- Running surface for the fixed front wheels of a golf trolley that steers by its driven rear wheels. In a turn these tyres are pushed sideways over grass.
- Datum: wheel's outer face is z 0, z outward, mm.
- Rim: tapers from 107 across at z −2.5 to 106 at −41; in front of it a lip 110 across, behind it a bead 107 across, over which the tyre is pushed.
- Outside diameter: 134, set by the axle's height.
- Both tyres together carry 131 N on the level, 459 mm ahead of the rear axle. The drives can turn the trolley with 34 N·m; the tyres' resistance must stay well below that.
- Bumps: 270 N on one tyre.
- Wet turf, grit, paths, sun.
- 4,000 a year.

Side grip decides the material. Rubber with a friction of 0.6 would resist with 0.6 x 131 x 0.459 = 36 N·m, more than the drives can give. HDPE at about 0.25 gives 15 N·m. It is also tough and sheds mud. Plain HDPE turns brittle in the sun, so it needs 2 per cent of carbon black. The friction on real turf still has to be tested.

The tread is smooth and crowned, and its outer shoulder is rounded to 7 mm, so that it does not bite into the grass sideways. The inner shoulder leads on one of the two tyres in every turn, and with a radius of only 2 mm it could dig in there, so it is rounded to 4 mm. The round takes up 3.8 mm of the wall's end. A wall of 2.8 mm would be 1 mm short of that, so the wall is 4 mm thick at the pockets' mouth, and about 4 to 5 mm under the tread. A solid ring would be about 14 mm thick and would sink and warp, so the tyre is hollow. Pockets cored from behind leave walls of about 3 to 5 mm, and 2.4 mm over the bead, tied by 15 thin ribs that carry the bumps across to the rim.

To pass the bead, the bore, just under 106 mm at its narrow end, stretches by 1 per cent, which HDPE takes easily. The tyre then sits between bead and lip without glue. The mould parts at the crown.

CAD program (CadQuery, mm):

```python
"""Front tyre. Hard and smooth, so that it slides sideways over grass when the drives turn the trolley. It snaps over the rim's bead."""

import math
import cadquery as cq


def tan(angle):
    return math.tan(math.radians(angle))


DRAFT = 0.6  # on ribs and bosses
PRESS = 0.02  # the tyre's bore is twice this under the rim, on the radius
FRONT_Z = 67
FRONT_WIDTH = 44
FRONT_RIM = 53
FRONT_LIP = 55
FRONT_BEAD = (53.5, -41)
FRONT_TYRE_WALL, FRONT_TYRE_RIBS = 2.8, 15


def turned(corners):
    """A half section, corners (r, z) or (r, z, radius), turned about z. The first corner is sharp."""
    section = cq.Workplane("XZ").moveTo(*corners[0])
    for before, here, after in zip(corners, corners[1:], corners[2:] + corners[:1]):
        p = cq.Vector(*here[:2])
        if len(here) < 3:
            section = section.lineTo(p.x, p.y)
            continue
        a, b = ((cq.Vector(*q[:2]) - p).normalized() for q in (before, after))
        half = a.getAngle(b) / 2
        reach = here[2] / math.tan(half)
        start, end = p + a * reach, p + b * reach
        middle = p + (a + b).normalized() * (here[2] / math.sin(half) - here[2])
        section = section.lineTo(start.x, start.y).threePointArc((middle.x, middle.y), (end.x, end.y))
    return section.close().revolve(360, (0, 0, 0), (0, 1, 0))


def rib(x0, x1, y0, y1, tip, root):
    """A wall with its sizes at the tip, growing toward its root."""
    grow = abs(root - tip) * tan(DRAFT)
    return (
        cq.Workplane("YZ", origin=(x0, 0, 0))
        .polyline([(y0, tip), (y1, tip), (y1 + grow, root), (y0 - grow, root)])
        .close()
        .extrude(x1 - x0)
    )


def front_tyre_hollows():
    """Pockets from behind, between ribs."""
    inner, outer = FRONT_RIM + 0.3 + FRONT_TYRE_WALL, FRONT_Z - 2.4 - FRONT_TYRE_WALL  # the wall under the tread has room for the inner shoulder's round
    room = turned([(inner, -FRONT_WIDTH - 1), (outer + 0.2, -FRONT_WIDTH - 1), (outer - 0.3, -4.5, 3), (inner + 0.5, -4.5, 1)])
    wall = rib(FRONT_RIM, FRONT_Z, -0.7, 0.7, -FRONT_WIDTH - 2, 0)
    for k in range(FRONT_TYRE_RIBS):
        room = room.cut(wall.rotate((0, 0, 0), (0, 0, 1), 360 * k / FRONT_TYRE_RIBS))
    return room


bead, behind, bore = FRONT_BEAD[0] + 0.1, FRONT_BEAD[1], FRONT_RIM - 2 * PRESS
tyre = turned([
    (bore + 0.5, -2.5),
    (FRONT_LIP + 0.2, -2.5),
    (FRONT_LIP + 0.5, -0.5),
    (FRONT_Z - 1.5, -1.5, 7),
    (FRONT_Z + 0.02, -FRONT_WIDTH / 2, 20),
    (FRONT_Z - 1, 0.3 - FRONT_WIDTH, 4),  # the inner shoulder leads on one of the two tyres in every turn
    (bead + 0.1, 0.3 - FRONT_WIDTH),
    (bead, behind + 0.1),
    (bore, behind + 0.1),
])

result = tyre.cut(front_tyre_hollows())
```
